- Closes the back of a waterproof camera housing and anchors its cable. Datum: the housing's rear rim, z forward into it.
- Housing: aluminium, 27 mm outside. The mouth narrows from 25.4 to a 24.6 bore at z = 1.1, which runs to 3.4. A 23.25 JS7 bore starts at 4.2.
- Seal: a 22.5 x 1 O-ring in the 24.6 bore.
- Inside: a cable socket reaches back to z = 3.4, centred 7.1 above the axis. Two screw heads reach back to 8.4, out to radius 11. Four loose cores need folding room.
- Cable: it comes through the middle in a soft sleeve with a 6.4 neck, which must be squeezed. Epoxy poured from inside locks it.
- The cores are already plugged in when the cap closes, so it can't be turned.
- The user must see from behind which way is up.
- 20 N cable pull; IP67; -10 to +60 C; 50,000 needed yearly.

Since the cap can't turn, a thread is out and I press it straight in. A 23.29 mm land in the 23.25 mm bore engages over 2.9 mm, with a taper at each end. The spigot stops at 7.8 mm, 0.6 mm short of the screw heads.

Ahead of the flange a groove with a 23 mm floor leaves 0.8 mm for the 1 mm cord, about 20% squeeze. The 26.6 mm flange seats on the rim and stays inside the housing's outline.

The inside is hollowed to 20.5 mm for the socket and the folded cores. In its floor an 11 mm well, 1.5 mm deep, holds the epoxy, so a pull on the cable presses the set plug against metal. The 6 mm hole squeezes the neck by 0.4 mm and is chamfered so that it doesn't shave it.

Turned from 6061 bar and anodised, the cap matches the housing's expansion in heat. A 2 mm dot, drilled 8 mm above centre, marks the top.

CAD program (OpenSCAD, mm):

```openscad
// Rear cap.

$fn = 96;

RING_D = 31.5;
EDGE = 0.2;
GROOVE_W = 1.5;
BOARD_BORE = 23.25;
SEAL_L = 3.4;
CAP_D = 26.6;
CAP_T = 1.8;
CAP_FACE_D = 22.6;
CAP_LAND = 0.3;
SPIGOT_D = 24.5;
SPIGOT_L = 7.8;
CAP_BORE = 20.5;
CAP_FLOOR = 1.2;
GROOVE_D = 23;
GROOVE_Z = 1.1;
PRESS_D = BOARD_BORE + 0.04;
PRESS_Z = SEAL_L - 0.1;
PRESS_LEAD = 0.7;
CABLE_HOLE = 6;
HOLE_CHAMFER = 0.3;
WELL_D = 11;
WELL_Z = -0.3;
MARK_D = 2;  // a dot that marks the sensor's top
MARK_Y = 8;
MARK_DEPTH = 0.8;

eps = 0.01;

// The room of an O-ring's groove, from z forward.
module groove(d, z) {
    turned([[d, z], [RING_D, z], [RING_D, z + GROOVE_W], [d, z + GROOVE_W]]);
}

// A piece revolved from its section, given as [diameter, z].
module turned(points) {
    rotate_extrude()
        polygon([for (p = points) [p[0] / 2, p[1]]]);
}

// The cap's outside as [diameter, z], from the lead-in of its press seat back to the flange.
cap_spigot = [
    [PRESS_D - 2 * EDGE, SPIGOT_L],
    [PRESS_D, SPIGOT_L - PRESS_LEAD],
    [PRESS_D, PRESS_Z + PRESS_LEAD],
    [SPIGOT_D, PRESS_Z],
    [SPIGOT_D, 0],
    [CAP_D, 0]
];

module cap() {
    difference() {
        turned(concat(cap_spigot, [
            [CAP_D, -CAP_LAND],
            [CAP_FACE_D, -CAP_T],
            [0, -CAP_T],
            [0, SPIGOT_L]
        ]));
        groove(GROOVE_D, GROOVE_Z);
        for (bore = [[CAP_BORE, CAP_FLOOR], [WELL_D, WELL_Z]])
            translate([0, 0, bore[1]])
                cylinder(h = RING_D, d = bore[0]);
    }
}

difference() {
    cap();
    translate([0, 0, -CAP_T - eps]) {
        cylinder(h = CAP_T + SPIGOT_L, d = CABLE_HOLE);
        cylinder(h = HOLE_CHAMFER + eps,
                 r1 = CABLE_HOLE / 2 + HOLE_CHAMFER + eps,
                 r2 = CABLE_HOLE / 2);
        translate([0, MARK_Y, 0])
            cylinder(h = MARK_DEPTH + eps, d = MARK_D);
    }
}
```
